- Job: insulate a mains circuit board from the steel case below and beside it.
- Datum, mm: x from mid-width, y from the case's inner end, z from its underside.
- Case: floor at z 0.8, walls at x ±32.3, top at z 38.9; top lowered to z 35.9 at the right edge for y below 30. A screw lug covers x over 25.4, y over 143.5, from z 37 up; this part and the board are lowered past it. At the inner end the floor turns up at both sides, with bends that reach y 1.6. Case screws reach in to x −31 at y 15, z 8 and to x 31 at y 35, z 31.3.
- Board: 60 wide from y 1, with a card edge 52.6 wide that runs on out of the case to y −13.2; rear edge at y 157, right of x −9 at y 154.5; right rear corner notched from x 25, y 143.2; underside z 4, clipped leads down to z 2.8. Supports 4.2 in diameter at (−21.3, 7.6), (25.6, 25.6), (−25.6, 108.5), (20.5, 150), (5, 95).
- Fan from y 157.2.
- Left: a latch spring above z 19 swings inward from y 138.
- A film roof rests on this part by tabs 8 long at y 60 and 124, both sides, underside z 36.6.
- V-0; 300,000 a year.

A folded tray of film gives floor and walls without a joint under the live leads. I take polycarbonate, V-0, 0.4 mm thick, cut on a steel-rule die and folded hot along two lines. It leaves 1.6 mm of air under the clipped leads.

The tray is 61.4 mm wide outside, so the board has 0.3 mm a side. The holes for the supports are 4.6 mm, 0.2 mm clear all round.

The walls follow their neighbours. They reach z 35 up to y 52, which passes under the lowered edge of the case, and z 38.8 behind that, beside the mains parts. On the left they drop to z 18 from y 136, so the latch can swing. The right rear corner is cut out for the screw lug. Two notches in each wall, 8.4 mm long with floors at z 36.6, carry the roof's tabs.

The model, in CadQuery:

```python
"""Liner."""

import cadquery as cq

W, L, H = 68, 186, 40
T, R = 0.8, 0.8  # the case's sheet and its inside bend radius
RELIEF = T + R + 0.1  # the tray starts here, just clear of the bends at the case's inner end
STANDOFFS = [(-21.3, 7.6), (25.6, 25.6), (-25.6, 108.5), (20.5, 150), (5, 95)]
STANDOFF_D = 4.2
LEAF_Y = (106, 138, 150, 166)  # root, joggle, start and end of the fold
BOARD_NOTCH, BOARD_EAR = (25, 143.2), (-9, 157)
LINER_T, LINER_W, LINER_Z = 0.4, 61.4, (35, 38.8, 18)  # its walls beside the output side, the mains side and the latch
ROOF_Y, ROOF_Z = (52, 148), 36.6  # the insulator over the live parts
ROOF_TABS = (60, 124)
ROOF_TAB_L = 8
ROOF_PLAY = 0.2


def block(x, y, z):
    return cq.Workplane("XY", origin=(x[0], y[0], z[0])).box(x[1] - x[0], y[1] - y[0], z[1] - z[0], centered=False)


def punched_corners(sheet, t=T):
    """The outline's corners on the latch side and at the board's notch."""
    return sheet.edges().filter(
        lambda e: e.geomType() == "LINE" and abs(e.Length() - t) < 1e-4 and e.Center().x < BOARD_NOTCH[0] + 1
    )


front, high, low = LINER_Z
x, y = LINER_W / 2, (RELIEF, BOARD_EAR[1] - 0.5)
inside = block((-x + LINER_T, x - LINER_T), (0, L), (T + LINER_T, H)).edges("|Y and <Z").fillet(LINER_T)
liner = (
    block((-x, x), y, (T, high))
    .edges("|Y and <Z")
    .fillet(2 * LINER_T)
    .cut(inside)
    .cut(block((-W / 2, W / 2), (0, ROOF_Y[0]), (front, H)))  # passes under the case's lowered edge
    .cut(block((-W / 2, 0), (LEAF_Y[1] - 2, L), (low, H)))  # room for the latch
    .cut(block((BOARD_NOTCH[0], W / 2), (BOARD_NOTCH[1], L), (0, H)))  # passes the screw lug
)
for tab_y in ROOF_TABS:
    half = ROOF_TAB_L / 2 + ROOF_PLAY
    liner = liner.cut(block((-W / 2, W / 2), (tab_y - half, tab_y + half), (ROOF_Z, H)))
liner = punched_corners(liner, LINER_T).fillet(0.5)
liner = liner.cut(cq.Workplane("XY").pushPoints(STANDOFFS).circle(STANDOFF_D / 2 + 0.2).extrude(H))

result = liner
```
